- Pads the front and rear faces of a sofa seat, so that nobody feels the frame or the spring unit's edge through the cover. Two a seat, 3,000 a year.
- It stands against a stack 157 mm high: 30 frame, 6 deck, 3 felt, 85 springs, 3 felt, 30 soft foam. The stack is 1,958 mm long.
- Padding on the seat's ends brings the length to 1,998 mm.
- A 1 mm velvet cover is pulled tight over everything. It turns the upper edges and upright corners at a 12 mm radius, and the lower edge square.
- Room: when the sofa is shut, the backrest is 22 mm from the frame.
- People sit on the front edge and press it with their calves.

Soft seat foam would fold over the springs here, so the border is firm bonded foam of 120 kg/m³. It is glued upright against the stack and is as high as the stack, 157 mm.

It is 20 mm thick. With the cover that makes 21, which just passes the backrest at the rear; the same strip is used in front.

The upper outer edge has a 12 mm bevel. The band knife cuts only straight faces, and the tight cover rounds the bevel off to its radius. The lower edge stays square, where the cover turns under the frame.

The length is 1,974 mm, 12 mm short of the padded seat at each end. The strip therefore stops where the cover begins its upright corner, and no foam corner pushes into the sewn seam.

The part in FreeCAD (millimetres):

```python
"""Seat long border, lying on its inner face: x runs up from the lower edge, z outward from the stack."""

import FreeCAD as App
import Part
from FreeCAD import Vector

CLOTH = 1  # velvet cover
FELT = 3
BED_L = 2000
SEAT_SPRINGS = 85
SEAT_FOAM = 30
BORDER, EDGE_R = 20, 12  # foam round the frame, and the cover's rounded edges
FRAME_T = 30
DECK_T = 6
PAD_L = BED_L - 2 * CLOTH
SEAT_DECK_Z = CLOTH + FRAME_T
SEAT_FOAM_Z = SEAT_DECK_Z + DECK_T + 2 * FELT + SEAT_SPRINGS
SEAT_T = SEAT_FOAM_Z + SEAT_FOAM + CLOTH
height = SEAT_T
length = PAD_L - 2 * EDGE_R

top = height - 2 * CLOTH
y = -length / 2
profile = Part.makePolygon([
    Vector(0, y, 0),
    Vector(0, y, BORDER),
    Vector(top - EDGE_R, y, BORDER),
    Vector(top, y, BORDER - EDGE_R),
    Vector(top, y, 0),
    Vector(0, y, 0),
])
foam = Part.Face(profile).extrude(Vector(0, length, 0))

result = foam
Part.show(result)
```
